- The fixed upper bearing of a lamp arm's upright swivel, 16 mm across to match the turning part below.
- Datum: its lower face, z up.
- A 0.5 mm bronze washer, 15.4 x 13.1, bears on that face.
- The pivot enters from below: 12.92 mm across up to z = 1.5, 8.42 up to 13.7, then an M8 thread up to 19.6.
- A 12.5 mm pack of washer, springs and nut, 5.6 high, sits on a floor at z = 14 and pulls down with 690 N.
- A press-in plug closes the top: 13.06 mm knurled shank 2 long, 15 mm head. It must come out again for adjustment.
- A steel post with a 7.9 mm peg enters from the wall side at z = 9 and is joined for good.
- The lamp's wall plate is 5 mm behind the barrel and reaches 19.5 mm above its top.
- Pulling the arm presses the pivot sideways with up to 500 N, never toward the wall.
- 20,000 a year.

This is a bearing, a spring seat and a bracket in a 16 mm barrel, so I turn it from S355 bar, 22 mm long. The seats are finished after the post is brazed in, because that heat would spoil them.

From below there is a 13 mm seat, 1.8 deep, then an 8.5 mm journal up to z = 14. Both give the pivot 0.08 of play. Above that a 13 mm chamber, 8 deep, holds the pack and leaves 0.4 between pivot and plug. The plug's shank is 0.06 oversize in the same bore. A notch 4 wide and 0.8 deep in the top edge, on the room side (-x), lets a screwdriver lift it. On the wall side it couldn't: the wall plate stands 5 mm behind the barrel and reaches 19.5 above its top, so no screwdriver would get in under the plug's rim.

The 8 mm post hole opens into the journal on the wall side, where a pull never presses the pivot. On the full journal 500 N is about 5 MPa.

The part in OpenSCAD (millimetres):

```openscad
// Barrel top.

$fn = 96;

BARREL_D = 16;
BARREL_EDGE = 0.3;
HUB_L = 42;
END_L = 22;
SEAM = 0.5;
// a notch under the plug's rim, for a screwdriver, to reset the ring nut; on +x the wall plate would be in its way
PRY_W = 4;
PRY_H = 0.8;
STAND_Y = 30;
PEG_D = 8;
CHAMBER_D = 13;
JOURNAL_D = 8.5;
END_PLAY = 0.3;
PILOT_L = 2;
TOP_LAND = 14;
STEM_L = 23;
PEG_Z = STAND_Y - HUB_L / 2;
PILOT_SEAT = PILOT_L - SEAM + END_PLAY;
eps = 0.01;

// From its seam at z = 0.
module barrel(length) {
    r = BARREL_D / 2;
    rotate_extrude()
        polygon([
            [0, 0],
            [r - BARREL_EDGE, 0],
            [r, BARREL_EDGE],
            [r, length - BARREL_EDGE],
            [r - BARREL_EDGE, length],
            [0, length]
        ]);
}

// From its seam at z = 0: the seats of pilot and journal, then the chamber for the nut. The notch for its plug is on -x, the room side.
module socket(length, land) {
    difference() {
        children();

        // pilot
        translate([0, 0, -eps])
            cylinder(d = CHAMBER_D, h = PILOT_SEAT + eps);

        // journal
        translate([0, 0, -eps])
            cylinder(d = JOURNAL_D, h = length + 2 * eps);

        // chamber
        translate([0, 0, land])
            cylinder(d = CHAMBER_D, h = length - land + eps);

        // notch
        translate([-BARREL_D, -PRY_W / 2, length - PRY_H])
            cube([BARREL_D, PRY_W, PRY_H + eps]);
    }
}

module peg_hole() {
    translate([0, 0, PEG_Z])
        rotate([0, 90, 0])
            cylinder(d = PEG_D, h = STEM_L);
}

difference() {
    socket(END_L, TOP_LAND) barrel(END_L);
    peg_hole();
}
```
